Two AAA cells power a small instrument and must connect to its circuit board without wires. One identical contact serves each end of each cell. Datum: the board's underside, at the middle of the contact's slot.

- Board: 1.6 mm thick, slot 5.8 x 0.8 mm with round ends; soldered on the far side.
- Cell: axis parallel to the board and 8.1 mm below it. The end face of a 44.3 mm cell stands 1.85 mm from the slot's middle.
- Cells are pushed in toward the board and must not catch.
- Contact force at least 1 N on that cell.
- Free depth below the board: 13.8 mm.
- Housing: the opening for the contact is 7 mm wide, and an end wall stands 1 mm behind the slot's middle, on the side away from the cell.
- 16,000 a year.

At 16,000 a year a stamped strip makes a cheap spring. I use 0.2 mm hard 301 stainless, 6.4 mm wide, nickel plated so that it takes solder.

The top narrows to 5.6 mm, passes the slot and stands 0.9 mm proud for soldering. The full-width shoulders stop against the board and set the height. A 6 mm blade with a 5.2 mm tab would overlap the slot's ends by only 0.1 mm each, while the tab could shift 0.3 mm sideways, so one shoulder could slip into the slot and leave the contact askew. At 6.4 and 5.6 mm the tab can shift only 0.1 mm, and each shoulder keeps about 0.2 mm of board. The blade clears the housing's opening by 0.3 mm a side.

Below, the blade leans toward the cell and bulges at the cell's axis. The blade is stamped with 5° more bend at the top than the program draws, so unloaded the bulge reaches about 2.63 mm from the slot's middle and the cell pushes it back by about 0.78 mm. As a cantilever 8.1 mm long its stiffness is about 4.6 N/mm, which gives roughly 3.6 N. The stress at the root, where the strip narrows to 5.6 mm, is then near 780 MPa, still below the 965 MPa or so at which full-hard 301 yields.

The tip bends away again down to 12 mm, so an incoming cell rides over it. With the cell in, it swings back about 1.3 mm. Drawn to end 0.4 mm behind the slot's middle, it would then just touch the housing's end wall, and a longer cell would pinch it there. So it is drawn to end in line with the slot's middle, which leaves about 0.4 mm to the wall. Bends have a 1.3 mm inside radius, gentle for hard strip.

CAD program (OpenSCAD, mm):

```openscad
// Cell contact, drawn with 5 degrees less bend at the top than it is stamped with.

$fn = 96;

SIDES = [-1, 1];
BOARD_Z = 14;
CELL_Z = 5.9;
CONTACT_T = 0.2;
CONTACT_W = 6.4;
CONTACT_TAB = 5.6;
CONTACT_R = 1.3;
CONTACT_LINE = [[0, 2.5], [0, -2.5], [2.2, CELL_Z - BOARD_Z], [0, -12]];

// Direction of the line from point i to the next.
function heading(p, i) = atan2(p[i + 1].y - p[i].y, p[i + 1].x - p[i].x);

// Unit vector to the left of a direction.
function left(a) = [-sin(a), cos(a)];

// The bend at point i with radius r, moved d to the left.
function bend(p, i, r, d) =
    let (
        a = heading(p, i - 1),
        turn = heading(p, i) - a,
        side = sign(turn),
        start = p[i] - r * tan(abs(turn) / 2) * [cos(a), sin(a)],
        centre = start + side * r * left(a),
        steps = ceil(abs(turn) * $fn / 360)
    )
    [for (k = [0 : steps]) centre + (d - side * r) * left(a + turn * k / steps)];

// The whole line with its bends, moved d to the left.
function edge(p, r, d) =
    let (last = len(p) - 1)
    concat(
        [p[0] + d * left(heading(p, 0))],
        [for (i = [1 : last - 1]) each bend(p, i, r, d)],
        [p[last] + d * left(heading(p, last - 1))]
    );

// A strip of thickness t along the line.
module strip(p, r, t) {
    one = edge(p, r, t / 2);
    other = edge(p, r, -t / 2);
    polygon(concat(one, [for (i = [len(other) - 1 : -1 : 0]) other[i]]));
}

module contact() {
    difference() {
        rotate([90, 0, 0])
            linear_extrude(CONTACT_W, center = true)
                strip(CONTACT_LINE, CONTACT_R + CONTACT_T / 2, CONTACT_T);
        for (k = SIDES)
            translate([0, k * (CONTACT_TAB + CONTACT_W) / 2, 1.5])
                cube([1, CONTACT_W, 3], center = true);
    }
}

contact();
```
